Dust and old grease must be swept out of two fixed raceways ahead of a slider's balls. This wiper rides on each end of the slider, between a plastic cap and a steel plate held 1.5 mm apart.

From the middle, at ball height: each raceway fits a 4 mm ball centred at ±24, with a furrow 1.6 wide at its bottom that ends at ±27.4. The walls beside the raceways stand at ±24.5, with 5.5 mm free above and 6 below. Two collars, 5.6 across, pass through at ±5.5. The tips of 0.8 mm wires pass at ±21.5 and must not be pushed aside; where they leave the cap, their bends reach out to ±22.7. It slides at up to 500 mm/s in mineral grease, and its drag should stay small. 2,000 a year.

Nitrile stands mineral grease and bends into the groove. A flat piece is enough, so it is die-cut from 1.5 mm sheet, which fills the gap between cap and plate. A steel-rule die holds only about ±0.25 mm, more than the rubber's press into groove and furrow. The die is therefore milled from solid steel, and must hold the outline within ±0.1 mm.

Only the raceways need sweeping. The body is 47 x 10 mm and stays 1 mm off the walls, so it adds no drag there. At each side a round lobe of 4.4 mm presses about 0.2 mm into the ball groove. A tab 1.8 mm wide goes on into the furrow and reaches 0.1 mm past its bottom. That is too little: cut 0.1 mm short, it has no press left, and the 0.1 mm of play round the collars can lift it off the bottom, where dust then stays. The tab must be made 2 mm wide (WIPER_TAB = FURROW_W + 0.4), with its round end centred as now. It then reaches 0.2 mm past the bottom, and a short one still presses 0.1 mm at both sides, which keeps the wiper centred.

The holes are 5.8 mm round the collars, and 2.4 mm round the wire tips. That leaves 0.8 mm round a straight tip, so the rubber doesn't push it aside. At the cap the hole's edge just meets the wire's bend, so the hole must not be made smaller.

The model, in CadQuery:

```python
"""Wiper."""

import cadquery as cq

BALL_D = 4
BALL_X = 24
WIRE_TIP_X = 21.5
FURROW_W, FURROW_X = 1.587, 26.6  # the furrow in each raceway: its width, that of a 1/16 inch cutter, and the centre of its round bottom
RACE_W = 47
RACE_H = 10
CAP_R = 1
CAP_SCREW_X = 5.5
WIPER_T = 1.5
WIPER_LOBE, WIPER_TAB = BALL_D + 0.4, FURROW_W + 0.2  # they press into raceway and furrow
WIPER_EYE = 2.4
COLLAR_D = 5.6  # the wiper plate seats on two collars, not on the rubber
WIPER_HOLE = COLLAR_D + 0.2

lobes = (  # lobes that sweep the raceways
    cq.Workplane("XY")
    .pushPoints([(-BALL_X, 0), (BALL_X, 0)])
    .circle(WIPER_LOBE / 2)
    .extrude(WIPER_T)
)
tabs = cq.Workplane("XY").slot2D(2 * FURROW_X + WIPER_TAB, WIPER_TAB).extrude(WIPER_T)

wiper = (
    cq.Workplane("XY")
    .rect(RACE_W, RACE_H)
    .extrude(WIPER_T)
    .edges("|Z")
    .fillet(CAP_R)
    .union(lobes)
    .union(tabs)
    .faces(">Z")
    .workplane(origin=(0, 0, WIPER_T))
    .pushPoints([(-WIRE_TIP_X, 0), (WIRE_TIP_X, 0)])
    .hole(WIPER_EYE)
    .faces(">Z")
    .workplane(origin=(0, 0, WIPER_T))
    .pushPoints([(-CAP_SCREW_X, 0), (CAP_SCREW_X, 0)])
    .hole(WIPER_HOLE)
)

result = wiper
```
